- Backs the seam where a tailplane's upper and lower skin meet at the leading edge. One strip lies in each half.
- Datum: leading edge at the aircraft's centre; distances outboard and aft, in mm.
- Leading edge: 0 aft at the centre, 2 at 200 out, 12 at 420, about 20 at 504.
- The section is symmetrical, 26 thick at 65 aft. The skins are 1.2 thick and are glued to the strip.
- Ribs begin 20 behind the leading edge.
- The other half's strip begins at the centre. The tip's spigot begins at 504 out.
- The joint sees air load, rain and knocks in handling, at −20 to +40 °C.
- Two per aircraft, 80 a year.

Two 1.2 mm skins that meet edge to edge give almost no glued area. The strip turns that butt joint into two laps. It is printed in PA12, standing on its end, because its curve changes along the span and a bent sheet wouldn't follow it.

The outside lies 0.1 mm under the skins, for glue. The flanks are 1.2 mm thick and reach back about 16 mm at the centre and 11 mm at the outer end, ahead of the ribs. The very nose is filled solid, which stiffens the edge that gets knocked.

It runs from the centre to 503.5 mm, just short of the tip's spigot. Since the section is symmetrical, the same piece turned over serves the other half, and only one shape has to be made and stocked.

The part in CadQuery (millimetres):

```python
"""Tail nose strip, drawn for the left half. X points forward, Y outboard; the leading edge at the aircraft's centre lies at x = -1550, y = 0, z = 0."""

import cadquery as cq

BOND = 0.1  # glue line
TAIL_PANEL = 520
TAIL_CREST = -1615
TAIL_LEADING = [(0, -1550), (200, -1552), (420, -1562), (606, -1582)]
TAIL_THICK = 26
TAIL_SKIN = 1.2
STRIP_T = 1.2


def slopes_of(rows):
    gaps = [b[0] - a[0] for a, b in zip(rows, rows[1:])]
    rates = [(b[1] - a[1]) / h for a, b, h in zip(rows, rows[1:], gaps)]
    inner = [3 * (g + h) / ((2 * h + g) / p + (h + 2 * g) / q)
             for p, q, g, h in zip(rates, rates[1:], gaps, gaps[1:])]
    return gaps, [0, *inner, rates[-1]]


def leading_x(y):
    """The leading edge at y, on a curve that passes through the given rows and never overshoots them."""
    y = abs(y)
    gaps, slopes = slopes_of(TAIL_LEADING)
    k = max(i for i in range(len(gaps)) if TAIL_LEADING[i][0] <= y)
    t, h = (y - TAIL_LEADING[k][0]) / gaps[k], gaps[k]
    a, b = TAIL_LEADING[k][1], TAIL_LEADING[k + 1][1]
    p, q = slopes[k], slopes[k + 1]
    return (1 + 2 * t) * (1 - t) ** 2 * a + t * (1 - t) ** 2 * h * p + t * t * (3 - 2 * t) * b + t * t * (t - 1) * h * q


def steps(first, last, count):
    return [first + (last - first) * k / count for k in range(count + 1)]


def bezier(corners, t):
    while len(corners) > 1:
        corners = [a + (b - a) * t for a, b in zip(corners, corners[1:])]
    return corners[0]


def nose_points(y, side, depth):
    """One side of the aerofoil's nose, so deep under its surface, from the leading edge towards the crest."""
    lead = cq.Vector(leading_x(y), y, 0)
    crest = cq.Vector(TAIL_CREST, y, side * TAIL_THICK / 2)
    nose = [lead, lead + cq.Vector(0, 0, 0.62 * crest.z), crest + cq.Vector(0.55 * (lead.x - crest.x), 0, 0), crest]

    def sunk(t):
        way = (bezier(nose, t + 1e-4) - bezier(nose, t - 1e-4)).normalized()
        return bezier(nose, t) + cq.Vector(-way.z, 0, way.x) * (side * depth)

    points = [sunk(t * (0.5 + 0.5 * t)) for t in steps(0, 1, 12)[:8]]
    points[0] = lead - cq.Vector(depth, 0, 0)
    return points


def spline(points):
    return cq.Edge.makeSpline(points, parameters=list(range(len(points))))


TAIL_STATIONS = steps(-TAIL_PANEL - 26, TAIL_PANEL + 26, 12)
TAIL_INSET = TAIL_SKIN + BOND
TAIL_SPIGOT = 16


def section(y):
    upper, lower = (nose_points(y, side, TAIL_INSET) for side in (1, -1))
    under, over = (nose_points(y, side, TAIL_INSET + STRIP_T) for side in (1, -1))
    return cq.Wire.assembleEdges([
        spline(lower[::-1]),
        spline(upper),
        cq.Edge.makeLine(upper[-1], under[-1]),
        spline(under[:2:-1]),
        cq.Edge.makeLine(under[3], over[3]),
        spline(over[3:]),
        cq.Edge.makeLine(over[-1], lower[-1]),
    ])


def make_tail_nose_strip():
    """Both skins lap onto it at the leading edge."""
    strip = cq.Workplane(obj=cq.Solid.makeLoft([section(y) for y in TAIL_STATIONS]))
    half = cq.Workplane("XY", origin=(TAIL_CREST, BOND / 2, -20)).box(
        -1500 - TAIL_CREST, TAIL_PANEL - TAIL_SPIGOT - 0.5 - BOND / 2, 40, centered=False)
    return strip.intersect(half)


result = make_tail_nose_strip()
```
